This is the base axle of a prosthetic thumb, on which the thumb bends through 60 degrees while two steel levers beside its middle stand still; 60 a year, indoors. From the thumb's mid-plane, each side has a lever with a 5 mm bore from 2.6 to 4.5 mm, the thumb's nylon wall with a 5 mm bore from 4.65 to 9.6, and a fixed aluminium cheek with a 5 mm bore from 9.8 mm to the floor of its recess at 11.8, on which an 8 mm cap with a hole for an M2 screw must be drawn tight. The levers must not drift inwards, and in the worst knock each one presses on the axle with 800 N along the thumb, shared equally by the nylon wall about 7.1 mm out and the cheek about 10.8 mm out, and 250 N across it, which the cheek takes.

Bending in the knock sizes it. The levers press 3.55 mm from the middle, so the moments are 400 x 3.55 + 400 x 7.25 = 4,320 and 250 x 7.25 = 1,810 N mm, together 4,700. On a 4.97 mm shaft, with 12 mm³ of section modulus, that is about 390 MPa. Normalised C45 bar yields at about 340 MPa, which is too little. The shaft must be turned from quenched and tempered C45, which yields at 490 MPa or more and leaves a quarter in hand. With so little to spare, it still needs a load test.

A collar in the middle, 7 mm across and 5.2 mm long, keeps the levers apart, so no loose spacers have to be threaded in between them. The shaft is turned from sawn bar, with the collar left standing, and blackened.

Each end stops 0.05 mm short of the recess floor. The cap then closes on the cheek and not on the shaft, and the screw pulls tight without clamping the thumb. Both ends are tapped M2, 6 mm deep. The ends are chamfered to enter the levers and the cheeks.

The part in CadQuery (millimetres):

```python
"""Thumb shaft. Its collar spaces the two levers."""

import cadquery as cq

END_FLOAT = 0.05
PLAY = 0.03
CARRIER_HALF = 9.8
CHEEK_T = 3
THUMB_SHAFT_D = 5
THUMB_COLLAR_D = 7
LEVER_X = 2.6
PIVOT_SEATS = (1, 1.2)  # the first is the depth of the cheeks' recesses for the caps; the second isn't used here


def tapped(body, end, d, core, depth, drilled, head):
    """A tapped hole with a 90 degree countersink or lead-in."""
    return (
        body.faces(end).workplane().hole(core, drilled)
        .faces(end).workplane().cskHole(d, head, 90, depth)
    )


THUMB_SHAFT_HALF = CARRIER_HALF + CHEEK_T - PIVOT_SEATS[0]

half = THUMB_SHAFT_HALF - END_FLOAT
shaft = (
    cq.Workplane("XY")
    .cylinder(2 * half, (THUMB_SHAFT_D - PLAY) / 2)
    .edges("%CIRCLE").chamfer(0.2)
    .union(cq.Workplane("XY").cylinder(2 * LEVER_X, THUMB_COLLAR_D / 2))
)
for end in (">Z", "<Z"):
    shaft = tapped(shaft, end, 2, 1.6, 6, 7, 2.6)

result = shaft
```
